The base holds a palletizing arm to the floor and carries its turning reducer. Datum: turning axis and floor, in mm; x points to the rear.

- Floor: four M20 anchors at (±220, ±220).
- Reducer: output face at z 152, spigot Ø245, nine M16 threads on radius 98 at 0° and ±18° about 0°, 120° and 240°, Ø10 dowel at radius 108, 60°. Its case turns above z 162, and screw heads at radius 151 to 169 above z 158.
- Cable tube on the axis: flange Ø100 × 8, flush with the output face, on an O-ring of bore 70; four M4 screws on radius 42, the first at 45°.
- Stop lever: Ø32 pivot at x 272, resting at z 212, 54 kN. It swings 30° each way, until a buffer 46 behind the pivot, 35 off the lever's centre line and at z 227 presses with 28 kN.
- Connector plate: upright, 4 off the base's face at x 384 on spacers and a foam gasket, centre z 105.5, M5 screws at y 0, ±128 and 0, ±83 above its centre, none in the middle.
- Floor cover: Ø428, under the face at z 10, eight M5 screws on radius 205, the first at 22.5°.
- Cable bush, from below: spigot Ø62, flange Ø96 against z 124, four M5 screws on radius 40, the first at 0°.
- Reducer's grease drain: Ø8 at (0, -100), closed by an M16 × 1.5 plug that is reached from the side.
- Zeroing pin: Ø10, from above at (227, 48), 12 deep from z 201.
- Earth: an M6 screw inside the rear box.
- Loads: 4,900 N·m turning; 6,400 N·m tilting from the shoulder's drive.
- 300 a year; dust and splashes.

The base needs a stiff column, a hollow for cables and screws, and several bosses in one piece. Its weight burdens no drive, so I sand-cast it in ductile iron round one core.

The foot is 560 square. The shoulder drive's torque alone pulls two anchors with 6,400 / 0.44 / 2 = 7.3 kN each while the arm points square to the foot. Over a corner it pulls one anchor with 6,400 / (0.44 × √2) = 10.3 kN, so each must hold at least that. Only the four corner pads are milled at floor height; the rest of the foot stands 10 higher, so the base can't rock on its middle.

A flared column with walls of about 14 leads up to a roof, 28 thick where the reducer's screws pass. A Ø392 opening below lets the core out and a wrench in to the nine M16 screws. The spigot's recess centres the reducer; the dowel's slot is 0.04 wider than the dowel and 2 longer, so it only clocks.

The rear box has 11 mm walls, thickened to 22 round the connector opening for the plate's threads. Its roof is thicker under the stop. The lever's pivot sits 45 deep, and behind it stand two cast bosses that meet the buffers squarely at 30°.

The model, in CadQuery:

```python
"""Base."""

import math
import cadquery as cq

STOCK, DRAFT, LEAD, SLIP = 3, 1.5, 0.6, 0.04
PITCH = {4: 0.7, 5: 0.8, 6: 1, 8: 1.25}
CLEAR = {16: 17.5}
CORD, GROOVE_W, GROOVE_DEPTH = 2, 3, 1.6  # O-rings
SLOT_TRAVEL = 2  # a dowel's slot is so much longer than it is wide
NX = (-1, 0, 0)
PY = (0, 1, 0)
PZ = (0, 0, 1)
NZ = (0, 0, -1)


def polar(r, angle):
    return r * math.cos(math.radians(angle)), r * math.sin(math.radians(angle))


def ring(r, count, first=0):
    return [polar(r, first + 360 * k / count) for k in range(count)]


# hollow cycloidal reducer of size RV-200C, 34.86:1, 1960 N m
BODY_D, SPIGOT_D = 284, 245
OUTPUT_M = 16
OUTPUTS = [polar(98, group + a) for group in (90, 210, 330) for a in (-18, 0, 18)]
DOWEL = (108, 10)  # radius, diameter
WAIST_SEAT = 152  # the base carries the waist reducer's carrier here
TUBE_FLANGE = (100, 8)
TUBE_SCREWS = ring(42, 4, 45)
TUBE_RING = 70
PAD = (30, 20)
PAD_EDGE = 1
ZERO_PIN = 10
ZERO_DEPTH = 12
WAIST_ZERO = (227, 48)
GUARD_SEAT = 62
GUARD_FLANGE = (96, 8)
GUARD_SCREWS = ring(40, 4)


def point_of(d):
    """Length of a 118 degree drill's point."""
    return d / 2 / math.tan(math.radians(59))


def turned(profile, at=(0, 0, 0), way=PZ):
    """A body of revolution about the way from at, from (diameter, depth) corners."""
    body = cq.Workplane("XZ").polyline([(d / 2, z) for d, z in profile]).close().revolve(360, (0, 0, 0), (0, 1, 0))
    return body.val().moved(cq.Location(cq.Plane(at, way[1:] + way[:1], way)))


def block(x0, x1, y0, y1, z0, z1):
    return cq.Workplane("XY").box(x1 - x0, y1 - y0, z1 - z0, centered=False).translate((x0, y0, z0))


def facing(at, way, d):
    """An open round face."""
    return turned([(0, -STOCK - 2), (d, -STOCK - 2), (d, 0), (0, 0)], at, way)


def recess(at, way, d, depth, above=0, fit=False):
    """A round recess with a flat floor, from `above` over its mouth; a fit has a lead-in."""
    mouth = [(0, 0), (d + 2 * LEAD, 0), (d, LEAD)] if fit else [(0, -above), (d, -above)]
    return turned([*mouth, (d, depth), (0, depth)], at, way)


def groove(at, way, bore):
    """Takes an O-ring of this bore in a face."""
    small, large = bore + CORD - GROOVE_W, bore + CORD + GROOVE_W
    return turned([(small, 0), (large, 0), (large, GROOVE_DEPTH), (small, GROOVE_DEPTH)], at, way)


def slot(at, way, dowel, depth):
    """Takes a reducer's dowel. It fits the dowel across and points at the pilot, so that the pilot alone centres and the dowel alone clocks."""
    plane = cq.Plane(at, (at[0], at[1], 0), way)
    width = dowel + SLIP
    mouth = width + 2 * LEAD
    lead_in = cq.Workplane(plane).slot2D(SLOT_TRAVEL + mouth, mouth).extrude(LEAD, taper=45)
    return cq.Workplane(plane).slot2D(SLOT_TRAVEL + width, width).extrude(depth).union(lead_in)


def drilling(at, way, d, depth):
    return turned([(0, 0), (d, 0), (d, depth), (0, depth + point_of(d))], at, way)


def zero_hole(at, way, depth=ZERO_DEPTH):
    """A reamed and countersunk hole; the drill goes 1 deeper than the reamer."""
    pilot = ZERO_PIN - 0.2
    return turned([
        (0, 0), (ZERO_PIN + 2 * LEAD, 0), (ZERO_PIN, LEAD), (ZERO_PIN, depth),
        (pilot, depth), (pilot, depth + 1), (0, depth + 1 + point_of(pilot)),
    ], at, way)


def tapping(at, way, m, depth, fine=0, drilled=0):
    pitch = fine or PITCH[m]
    core = round(m - pitch + 0.001, 1)
    drill_depth = drilled or depth + 3 * pitch
    return turned([(0, 0), (m, 0), (m, depth), (core, depth), (core, drill_depth), (0, drill_depth + point_of(core))], at, way)


def outline(workplane, corners, grow=0):
    """A closed wire through corners (x, y, radius), counter-clockwise, grown all round."""
    spots, marks = [cq.Vector(x, y) for x, y, _ in corners], []
    for k, (_, _, r) in enumerate(corners):
        here = spots[k]
        come, go = (here - spots[k - 1]).normalized(), (spots[(k + 1) % len(spots)] - here).normalized()
        turn = math.atan2(come.cross(go).z, come.dot(go))
        right_in, right_out, run = cq.Vector(come.y, -come.x), cq.Vector(go.y, -go.x), r * math.tan(abs(turn) / 2)
        middle = (right_in + right_out).normalized()
        if r:
            signed = math.copysign(r, turn)
            centre = here - come * run - right_in * signed
            marks.append([centre + way * (signed + grow) for way in (right_in, middle, right_out)])
        else:
            marks.append([here + middle * (grow / math.cos(turn / 2))])
    path = workplane.moveTo(marks[0][0].x, marks[0][0].y)
    for mark, following in zip(marks, marks[1:] + marks[:1]):
        if len(mark) == 3:
            path = path.threePointArc((mark[1].x, mark[1].y), (mark[2].x, mark[2].y))
        if (following[0] - mark[-1]).Length > 1e-5:
            path = path.lineTo(following[0].x, following[0].y)
    return path.close()


def oblong(x0, x1, y0, y1, r):
    return [(x0, y0, r), (x1, y0, r), (x1, y1, r), (x0, y1, r)]


def prism(corners, z0, z1, grow=0):
    return outline(cq.Workplane("XY", origin=(0, 0, z0)), corners, grow).extrude(z1 - z0)


def upright(corners, half):
    """A prism from corners (x, z, radius), reaching half to each side of the XZ plane."""
    return outline(cq.Workplane("XZ", origin=(0, half, 0)), corners).extrude(2 * half)


def drafted(corners, start, end, edge=0, draft=DRAFT):
    """The outline at height start, drawn in by the draft up or down to end, where its edge is rounded."""
    form = outline(cq.Workplane("XY"), corners).extrude(abs(end - start), taper=draft)
    if edge:
        form = form.faces(">Z").edges().fillet(edge)
    return (form if end > start else form.mirror("XY")).translate((0, 0, start))


def barrel(r, z0, parting, z1, at=(0, 0), edge=2, draft=DRAFT):
    """A round boss, widest at the parting."""
    slope = math.tan(math.radians(draft))
    side = [(r - (parting - z0) * slope, z0, edge)] * (z0 < parting) + [(r, parting, 0)] + [(r - (z1 - parting) * slope, z1, edge)] * (z1 > parting)
    return swept_round([(0, z0, 0), *side, (0, z1, 0)]).translate((*at, 0))


def swept_round(corners):
    """A body of revolution from corners (radius, z, corner radius)."""
    return outline(cq.Workplane("XZ"), corners).revolve(360, (0, 0, 0), (0, 1, 0))


def swung(body, angle):
    return body.rotate((0, 0, 0), PZ, angle)


FOOT, FOOT_R, FOOT_PAD, FOOT_Z, FOOT_TOP, ANCHOR = 280, 60, 130, 10, 33, 220
BASE_SHOULDER, BASE_TOP, BASE_ROOF, ROOF_CORE = 144, 160, 124, GUARD_SEAT - 2 * STOCK
BOX_REAR, BOX_HALF, BOX_TOP, BOX_WALL, BOX_RIM, BOX_BLEND = 384, 143, 201, 11, 22, 14
BOX_MID = (FOOT_Z + BOX_TOP) / 2
BOX_PLAN = [(150, -49, 14), (266, -BOX_HALF, 24), (BOX_REAR + 30, -BOX_HALF, 14), (BOX_REAR + 30, BOX_HALF, 14), (266, BOX_HALF, 24), (150, 49, 14)]
BOX_OPENING = (2 * (BOX_HALF - BOX_RIM - 3), BOX_TOP - FOOT_Z - 2 * BOX_RIM)
PLATE_SCREWS = [(y, z) for y in (-128, 0, 128) for z in (-83, 0, 83) if y or z]  # about the box's middle
DOG_X, DOG_Z, DOG_T, DOG_SWING = 272, 212, 30, 30
DOG_TAIL = (63, 15)
DOG_PAD_X = 46  # a stud buffer on each flank of the tail
DOG_BORE, DOG_SEAT, DOG_BOSS, BASE_EARTH_Z = 32, 45, (36, 144), 164  # pin, depth of its seat; half width and foot of the boss inside
STOP_SIZE, STOP_TOP, STOP_DRAFT, STOP_SLAB = (38, 40), 243, 1, (212, 324, 108, 174)  # under the bosses the roof is thicker: x from and to, half width, foot
DRAIN_Z, DRAIN_R, RAMPS = 139, 100, (135, 225)
ANCHOR_SEAT, ANCHOR_SPOT, ANCHOR_HOLE = 30, 48, 22
DRAIN_FACE, DRAIN_HALF, DRAIN_CUTTER = -BODY_D / 2 - 2.5, 12, 12  # the milled face that the drain plug's ring seals on
FLOOR_OPENING = 196
FLOOR_SCREWS = ring(205, 8, 22.5)
CORNERS = [(sx, sy) for sx in (-1, 1) for sy in (-1, 1)]


def waist_point(x, y):
    """A point of the waist reducer, whose output face looks down, in the robot's plan."""
    return y, x


def base_outer():
    form = drafted(oblong(-FOOT, FOOT, -FOOT, FOOT, FOOT_R), FOOT_Z, FOOT_TOP, 4, 2)
    pad = drafted([(FOOT - FOOT_PAD, FOOT - FOOT_PAD, 20), (FOOT, FOOT - FOOT_PAD, 6), (FOOT, FOOT, FOOT_R), (FOOT - FOOT_PAD, FOOT, 6)], FOOT_Z, -STOCK, 0, 2)
    for angle in (0, 90, 180, 270):
        form = form.union(swung(pad, angle))
    # connector box, with room for the reducer's turning case at its front
    box = drafted(BOX_PLAN, FOOT_Z, BOX_TOP, 5, 1).intersect(block(0, BOX_REAR, -FOOT, FOOT, 0, STOP_TOP))
    # blends the box into the foot
    skirt = (
        box.union(block(0, 2 * BOX_REAR, -FOOT, FOOT, FOOT_TOP - 4, FOOT_TOP))
        .edges(cq.selectors.BoxSelector((160, -BOX_HALF - 1, FOOT_TOP - 0.1), (BOX_REAR - 1, BOX_HALF + 1, FOOT_TOP + 0.1)))
        .fillet(BOX_BLEND)
    )
    form = form.union(skirt.intersect(drafted(oblong(160, FOOT - 6, -BOX_HALF - 2 * BOX_BLEND, BOX_HALF + 2 * BOX_BLEND, 0), FOOT_TOP - 2, FOOT_TOP + BOX_BLEND + 2, 0, 15)))
    form = form.union(box.cut(swept_round([(0, BASE_SHOULDER - 1, 0), (194, BASE_SHOULDER - 1, 6), (222, BOX_TOP + 6, 0), (0, BOX_TOP + 6, 0)])))
    # flared column
    form = form.union(swept_round([(0, FOOT_Z, 0), (223, FOOT_Z, 0), (221, 45, 6), (180, 78, 100), (176, BASE_SHOULDER, 8), (143, BASE_SHOULDER, 3), (142, BASE_TOP + STOCK, 0), (0, BASE_TOP + STOCK, 0)]))
    # ramps to the two front feet, each with a well for its anchor
    side = upright([(140, 20, 0), (380, 20, 0), (380, FOOT_TOP + 1, 0), (310, 41, 350), (140, 112, 0)], 120)
    ramp = side.intersect(drafted([(140, -106, 0), (361, -48, 54), (361, 48, 54), (140, 106, 0)], FOOT_TOP - 2, 120, 0, 8))
    well = drafted(oblong(243, 358, -45, 45, 45), 100, FOOT_TOP + 1, 3, 2)
    for angle in RAMPS:
        form = form.union(swung(ramp, angle)).cut(swung(well, angle))
    # pad of the stop dog and its two bosses
    form = form.union(barrel(DOG_BOSS[0], BOX_TOP - 6, BOX_TOP - 6, DOG_Z + STOCK, (DOG_X, 0)))
    face = DOG_TAIL[1] + PAD[1] - (DOG_Z + (DOG_T - PAD[0]) / 2 + PAD_EDGE - BOX_TOP + 6) * math.tan(math.radians(STOP_DRAFT))
    for s in (-1, 1):
        plan = oblong(DOG_PAD_X - STOP_SIZE[0] / 2, DOG_PAD_X + STOP_SIZE[0] / 2, *sorted((s * face, s * (face + STOP_SIZE[1]))), 5)
        form = form.union(swung(drafted(plan, BOX_TOP - 6, STOP_TOP, 3, STOP_DRAFT), s * DOG_SWING).translate((DOG_X, 0, 0)))
    # notch for the grease drain, and the boss of its plug
    form = form.cut(drafted(oblong(-20, 20, -200, -BODY_D / 2 - 1.5, 4), BASE_TOP, DRAIN_Z, 0, 2))
    form = form.cut(cq.Workplane("XZ", origin=(0, DRAIN_FACE, DRAIN_Z + 2)).circle(38 / 2).extrude(200 + DRAIN_FACE))
    form = form.union(drafted(oblong(-DRAIN_HALF - 2, DRAIN_HALF + 2, DRAIN_FACE - STOCK, DRAIN_FACE + 12, 3), DRAIN_Z - 19, DRAIN_Z + DRAIN_HALF + 2, 2))
    return form.cut(barrel(SPIGOT_D / 2 - STOCK + 1, WAIST_SEAT + STOCK, BASE_TOP + STOCK + 1, BASE_TOP + STOCK + 1, edge=1, draft=5))


def base_rooms():
    room = swept_round([(0, 0, 0), (FLOOR_OPENING, 0, 0), (FLOOR_OPENING, 44, 20), (166, 74, 60), (162, BASE_ROOF - STOCK, 14), (0, BASE_ROOF - STOCK, 0)])
    hollow = upright([(130, 30, 0), (228, 30, 8), (228, 60, 12), (130, 101, 0)], 62)
    for angle in RAMPS:
        room = room.union(swung(hollow, angle))
    inside = prism(BOX_PLAN, FOOT_Z + BOX_WALL, BOX_TOP - BOX_WALL, -BOX_WALL - 2).intersect(block(0, BOX_REAR - BOX_RIM, -FOOT, FOOT, 0, BOX_TOP))
    room = room.union(inside.cut(turned([(0, BASE_ROOF - 6), (392, BASE_ROOF - 6), (472, BOX_TOP), (0, BOX_TOP)])))
    room = room.union(block(140, 190, -46, 46, FOOT_Z + BOX_WALL + 1, BASE_ROOF - 6))
    half, foot = DOG_BOSS
    room = room.cut(prism(oblong(DOG_X - half, DOG_X + half, -half, half, 14), foot, BOX_TOP))
    room = room.cut(prism(oblong(-26, 26, -200, -126, 12), DRAIN_Z - 28, BASE_ROOF))
    x0, x1, half, foot = STOP_SLAB
    room = room.cut(prism(oblong(x0, x1, -half, half, 14), foot, BOX_TOP))
    opening = cq.Workplane("YZ", origin=(BOX_REAR - BOX_RIM - 5, 0, BOX_MID)).rect(*BOX_OPENING).extrude(BOX_RIM + 10).edges("|X").fillet(12)
    core = cq.Workplane("XY", origin=(0, 0, BASE_ROOF - 10)).circle(ROOF_CORE / 2).extrude(WAIST_SEAT + STOCK + 1 - BASE_ROOF + 10)
    return room.union(opening).union(core)


FACES = [
    *[facing((sx * (FOOT - FOOT_PAD / 2), sy * (FOOT - FOOT_PAD / 2), 0), PZ, 190) for sx, sy in CORNERS],
    recess((0, 0, BASE_ROOF), PZ, GUARD_FLANGE[0] + 6, 0, STOCK + 1),
    recess((0, 0, BASE_ROOF), PZ, GUARD_SEAT, WAIST_SEAT - TUBE_FLANGE[1] - BASE_ROOF + 0.5, fit=True),
    facing((0, 0, BASE_TOP), NZ, BODY_D + 8),
    recess((0, 0, WAIST_SEAT), NZ, SPIGOT_D - 2, 0, BASE_TOP - WAIST_SEAT),
    recess((0, 0, BASE_TOP), NZ, SPIGOT_D, BASE_TOP - WAIST_SEAT, fit=True),
    recess((0, 0, WAIST_SEAT), NZ, *TUBE_FLANGE, fit=True),
    groove((0, 0, WAIST_SEAT - TUBE_FLANGE[1]), NZ, TUBE_RING),
    recess((DOG_X, 0, DOG_Z), NZ, 2 * DOG_BOSS[0] + 2, 0, above=STOCK + 1),
    recess((DOG_X, 0, DOG_Z), NZ, DOG_BORE, DOG_SEAT, fit=True),
    *[recess((sx * ANCHOR, sy * ANCHOR, ANCHOR_SEAT), NZ, ANCHOR_SPOT, 0, above=6) for sx, sy in CORNERS],
    slot((*waist_point(*polar(DOWEL[0], 30)), WAIST_SEAT), NZ, DOWEL[1], 14),
]

DRILLINGS = [
    *[recess((*waist_point(x, y), BASE_ROOF), PZ, 27, 0, above=STOCK + 1) for x, y in OUTPUTS],
    zero_hole((*WAIST_ZERO, BOX_TOP), NZ),
    *[drilling((sx * ANCHOR, sy * ANCHOR, 0), PZ, ANCHOR_HOLE, FOOT_TOP + 2) for sx, sy in CORNERS],  # M20 floor anchors
    *[drilling((*waist_point(x, y), WAIST_SEAT), NZ, CLEAR[OUTPUT_M], WAIST_SEAT - BASE_ROOF + 1) for x, y in OUTPUTS],
    drilling((0, -DRAIN_R, WAIST_SEAT), NZ, 8, WAIST_SEAT - DRAIN_Z),
]

TAPPINGS = [
    *[tapping((x, y, BASE_ROOF), PZ, 5, 10) for x, y in GUARD_SCREWS],
    tapping((DOG_X, 0, DOG_Z - DOG_SEAT), NZ, 8, 12),
    tapping((DOG_X + DOG_BOSS[0], 0, BASE_EARTH_Z), NX, 6, 12),
    *[tapping((x, y, WAIST_SEAT - TUBE_FLANGE[1]), NZ, 4, 10) for x, y in TUBE_SCREWS],
    tapping((0, DRAIN_FACE, DRAIN_Z), PY, 16, 16, fine=1.5, drilled=3.5 - DRAIN_FACE - DRAIN_R),
    *[tapping((BOX_REAR, y, BOX_MID + z), NX, 5, 14) for y, z in PLATE_SCREWS],
    *[tapping((x, y, FOOT_Z), PZ, 5, 14) for x, y in FLOOR_SCREWS],
]

piece = base_outer().cut(base_rooms())
for tool in FACES:
    piece = piece.cut(tool)
for holes in (DRILLINGS, TAPPINGS):
    piece = cq.Workplane(obj=piece.val().cut(*holes)).clean()

# face of the drain plug
drain_depth = DRAIN_CUTTER + STOCK + 1
milled = (
    cq.Workplane("XY", origin=(0, DRAIN_FACE - drain_depth / 2, DRAIN_Z - DRAIN_HALF))
    .rect(2 * DRAIN_HALF + DRAIN_CUTTER, drain_depth)
    .extrude(BASE_TOP - DRAIN_Z + DRAIN_HALF)
    .edges("|Z")
    .fillet(DRAIN_CUTTER / 2)
)

result = piece.cut(milled)
```
